The bin door of an indoor delivery robot turns 96 degrees about an upright spindle, and this gear drives it. It meshes with a brass pinion of 24 teeth, module 1.5 and 10 mm face width, 108 mm from the spindle's axis, and must slow it five to one. It sits on a 14.96 mm pilot between the spindle's 39 mm flange and the door's steel arm, 8 mm apart, where four M4 screws on a 29 mm circle pass through. A slip clutch limits the torque at the door to 12 N m. The drive runs dry, a few hundred times a day at most, and has to be quiet beside hotel rooms; 1,500 are needed a year.

Ratio and centre distance settle the teeth: 5 × 24 = 120 at module 1.5, a pitch diameter of 180 mm, and (180 + 36)/2 = 108.

Quiet running without grease points to acetal against brass. At 12 N m the teeth carry 12/0.09 = 133 N. Over 8 mm of face that is 133/(8 × 1.5 × 0.45) = 25 MPa at the root, well under what acetal bears. The pinion is 2 mm wider, so small errors in height don't cost face width.

At this volume a mould for a precise 183 mm gear is hard to justify. The blank is routed from sheet and the teeth are hobbed on the finished 15 mm bore, so they run true to the pilot. They are cut 0.22 mm thin, as play for a plastic that swells and warms.

Six holes of 38 mm lighten the disc. They leave about 14 mm of rim under the teeth and stay clear of the clamped middle, where the screws pass through 4.5 mm holes.

The model, in CadQuery:

```python
"""Door wheel."""

import math
import cadquery as cq

MODULE = 1.5
WHEEL_TEETH = 120
BACKLASH = 0.22
WHEEL_T = 8
WHEEL_HOLES = (6, 55, 38)  # lightening holes: count, radius of their circle, diameter
BEARING_BORE = 15
SPINDLE_PCD = 29
CLEAR = {3: 3.4, 4: 4.5, 5: 5.5, 6: 6.6}  # clearance holes


def sin(a):
    return math.sin(math.radians(a))


def cos(a):
    return math.cos(math.radians(a))


def polar(r, a):
    return r * cos(a), r * sin(a)


SPINDLE_SCREWS = [polar(SPINDLE_PCD / 2, a) for a in range(0, 360, 90)]


def gear_outline(teeth):
    """Involute teeth, 20 degrees, with one tooth on +x."""
    pitch = MODULE * teeth / 2
    base, root, tip = pitch * cos(20), pitch - 1.25 * MODULE, pitch + MODULE
    involute = lambda r: math.degrees(math.tan(a := math.acos(min(base / r, 1))) - a)
    half = lambda r: 90 / teeth - math.degrees(BACKLASH / 2 / pitch) + involute(pitch) - involute(r)
    radii = (root, (root + 2 * pitch) / 3, (2 * pitch + tip) / 3, tip)
    outline = cq.Workplane("XY").moveTo(*polar(root, -half(root)))
    for a in (360 * k / teeth for k in range(teeth)):
        rising, falling = ([polar(r, a + s * half(r)) for r in radii] for s in (-1, 1))
        outline = (
            outline.spline(rising)
            .lineTo(*falling[-1])
            .spline(falling[::-1])
            .lineTo(*polar(root, a + 360 / teeth - half(root)))
        )
    return outline.close()


wheel = (
    gear_outline(WHEEL_TEETH)
    .extrude(WHEEL_T)
    .pushPoints([(0, 0)])
    .circle(BEARING_BORE / 2)
    .pushPoints(SPINDLE_SCREWS)
    .circle(CLEAR[4] / 2)
    .polarArray(WHEEL_HOLES[1], 0, 360, WHEEL_HOLES[0])
    .circle(WHEEL_HOLES[2] / 2)
    .cutThruAll()
)

result = wheel
```
